We need the piece that holds the top end of a vertical lead screw on a lab robot's upright. The screw runs in two 608 bearings (8 x 22 x 7) with a 0.5 mm shim between their outer rings. Take the datum on the screw's axis, at the shoulder where the lower bearing sits.

The upright's flat face is 30 mm from the axis. It has four M4 clearance holes, 13 mm to each side, at 3.8 below and 8.2 above the datum; the screws reach 8.5 mm past the face. A flat cap goes on top with two M3 screws, 16.5 mm to each side, and must always clamp the outer rings. The nut comes up to 15.3 mm below the datum, and a motor plate stands 22.3 mm to the left. Thrust is 192 N in normal work and 900 N either way if the drive runs into a stop. Indoors, dry. 400 a year.

Both bearings go in one bore, so they are in line without any fitting. The bore is 21.99 mm, a light press on the 22 mm rings, and stops at a shoulder with an 18.5 mm hole through it for the screw.

The stack is 7 + 0.5 + 7 = 14.5 mm and the bore is 14.2 deep. The rings therefore stand 0.3 mm proud. Each bearing may be up to 0.12 mm narrow, which leaves 0.06 mm for the shim's own tolerance and none for a deeper bore. The depth must therefore be held to 14.2 +0/-0.1 mm; the cap then always lands on the rings before it meets the housing.

At 900 N the moment on the upright is 900 × 30 = 27 N m. About the lower edge of the 24 mm high block, that puts roughly 675 N on each upper M4 screw, which threads cut 11 mm deep in aluminium will hold. The block is 44 mm wide, which clears the motor plate by 0.3 mm and leaves 11 mm of metal beside the bore for the cap's threads.

It is milled from 6061-T6, with bore, shoulder and cap threads all cut from the top, and anodised with the bore masked: a coat 0.01 mm thick would take about 0.01 mm off its diameter and double the press.

The part in FreeCAD (millimetres):

```python
"""Bearing housing. Two 608 bearings lie in one bore, between its shoulder and the cap; a shim parts their outer rings, and the lock nut draws the inner ones together.
The origin is on the screw's axis at the housing's underside, 9.8 mm below the brief's datum at the shoulder."""

import FreeCAD as App
import Part
from FreeCAD import Vector

UP = Vector(0, 0, 1)
DOWN = Vector(0, 0, -1)
FRONT = Vector(0, -1, 0)


def grid(us, vs):
    return [(u, v) for u in us for v in vs]


def corners(du, dv):
    return grid((-du, du), (-dv, dv))


PITCH = {2.5: 0.45, 3: 0.5, 4: 0.7, 5: 0.8, 6: 1}
CORE = {2.5: 2.05, 3: 2.5, 4: 3.3, 5: 4.2, 6: 5}
LEAD_IN = 0.5
UPRIGHT_Y = 99
UPRIGHT_T = 12
UPRIGHT_BACK = UPRIGHT_Y + UPRIGHT_T
SCREW_Y = 141
HOUSING_HALF, HOUSING_H, HOUSING_BOLTS = 22, 24, corners(13, 6)
BEARING_W, SHIM_T, BEARING_PROUD = 7, 0.5, 0.3  # the outer rings and their shim stand proud of the housing, so that the cap always clamps them
BEARING_TOP = HOUSING_H + BEARING_PROUD
BEARING_Z = BEARING_TOP - 2 * BEARING_W - SHIM_T
BEARING_CAP_SCREWS = grid((-16.5, 16.5), (0,))
BEARING_LIP = 18.5
PRESS = 0.01


def holes(points, out, d, depth):
    """Plain holes into the face that looks along out."""
    return [Part.makeCylinder(d / 2, depth, p, out * -1) for p in points]


def cones(points, out, mouth, d):
    return [Part.makeCone(mouth / 2, d / 2, (mouth - d) / 2, p, out * -1) for p in points]


def seats(points, out, d, depth):
    """Reamed or bored holes with a lead-in; a reamer's drill runs a little deeper."""
    tools = holes(points, out, d, depth)
    if d < 8:
        tools += holes(points, out, round(d - 0.2, 1), depth + 1)
    return tools + cones(points, out, d + 2 * LEAD_IN, d)


def tapped(points, out, m, depth):
    """Blind threads; the tap drill runs three pitches deeper."""
    return holes(points, out, m, depth) + holes(points, out, CORE[m], depth + 3 * PITCH[m])


reach = SCREW_Y - UPRIGHT_BACK
housing = Part.makeBox(2 * HOUSING_HALF, reach + 18, HOUSING_H, Vector(-HOUSING_HALF, -reach, 0))
housing = housing.makeFillet(2, [e for e in housing.Edges if e.BoundBox.ZLength > HOUSING_H / 2])

tools = holes([Vector(0, 0, 0)], DOWN, BEARING_LIP, HOUSING_H)
tools += seats([Vector(0, 0, HOUSING_H)], UP, 22 - PRESS, HOUSING_H - BEARING_Z)
tools += tapped([Vector(x, y, HOUSING_H) for x, y in BEARING_CAP_SCREWS], UP, 3, 8)
tools += tapped([Vector(x, -reach, HOUSING_H / 2 + z) for x, z in HOUSING_BOLTS], FRONT, 4, 11)
for tool in tools:
    housing = housing.cut(tool)

result = housing.removeSplitter()
Part.show(result)
```
